Please design the nut that clamps a plastic tube union in a cabinet wall. Measure everything from the wall face on the union's flange side. The wall is 1 to 12.7 mm thick and its hole is 20.64 mm. The union's male thread is 13/16-20 UNEF, 20.55 mm over the crests, with full thread from 2.0 to 17.9 mm and its end at 18.3 mm.

A second nut, 19.6 mm across at its mouth, screws onto a smaller thread beyond that end. It must still be able to come down to 18.3 mm on the thickest wall.

Fitters tighten with an ordinary metric spanner, up to 1.5 N m. Expect 90 °C, acid and ammonia fumes and the odd splash, but no liquid inside. No metal. Volume is 20,000 a year.

At 20,000 a year, a threaded ring that never touches the liquid suits injection moulding, and PVDF is stiff enough to hold the clamp load. A threaded pin forms the thread and the mouth on its own side and unscrews, while the hexagon, drafted 0.5°, keeps the nut from turning in the cavity. A plain plug meets the pin's tip and forms the other mouth, which is too wide to be drawn back through the thread.

It is 24 mm across flats and 7 mm thick. Outside its mouth about 155 mm² bears on the wall. At 1.5 N m and low friction the pull is about 606 N, so the face sees 4 MPa.

On a 12.7 mm wall the nut ends at 19.7 mm, 1.4 mm past the union's thread. The first 1.4 mm of its bore is therefore plain, opening from 20.64 to 20.9 mm, and the 19.6 mm mouth of the other nut fits inside. That still leaves 3.8 mm of engaged thread, three turns. Both faces have the same lead-in, so the nut goes on either way round.

CAD program (CadQuery, mm):

```python
"""Panel nut. z = 0 is the nut's face against the wall, so it lies one wall thickness from the brief's datum."""

import math

import cadquery as cq

DRAFT = 0.5                 # degrees, on the hexagon
PANEL_THREAD = 20.64        # 13/16-20 UNEF, for a drilled 13/16 in hole
PANEL_NUT_AF, PANEL_NUT_T, PANEL_NUT_R = 24, 7, 0.5
PANEL_MOUTH_D = 20.9        # plain lead-in at each face, which takes the second nut's mouth
PANEL_MOUTH_L = 1.4         # as deep as the nut overhangs the end of the union's thread on a 12.7 wall

corner_r = PANEL_NUT_AF / 2 / math.cos(math.radians(30))
corners = [
    (corner_r * math.cos(math.radians(a)), corner_r * math.sin(math.radians(a)))
    for a in range(0, 360, 60)
]
hexagon = cq.Sketch().polygon(corners + corners[:1]).vertices().fillet(PANEL_NUT_R)
nut = cq.Workplane("XY").placeSketch(hexagon).extrude(PANEL_NUT_T, taper=DRAFT)

# Thread between two lead-ins, so that the nut goes on either way round
thread = (
    cq.Workplane("XZ")
    .polyline([
        (0, 0),
        (PANEL_MOUTH_D / 2, 0),
        (PANEL_THREAD / 2, PANEL_MOUTH_L),
        (PANEL_THREAD / 2, PANEL_NUT_T - PANEL_MOUTH_L),
        (PANEL_MOUTH_D / 2, PANEL_NUT_T),
        (0, PANEL_NUT_T),
    ])
    .close()
    .revolve(360, (0, 0, 0), (0, 1, 0))
)

result = nut.cut(thread)
```
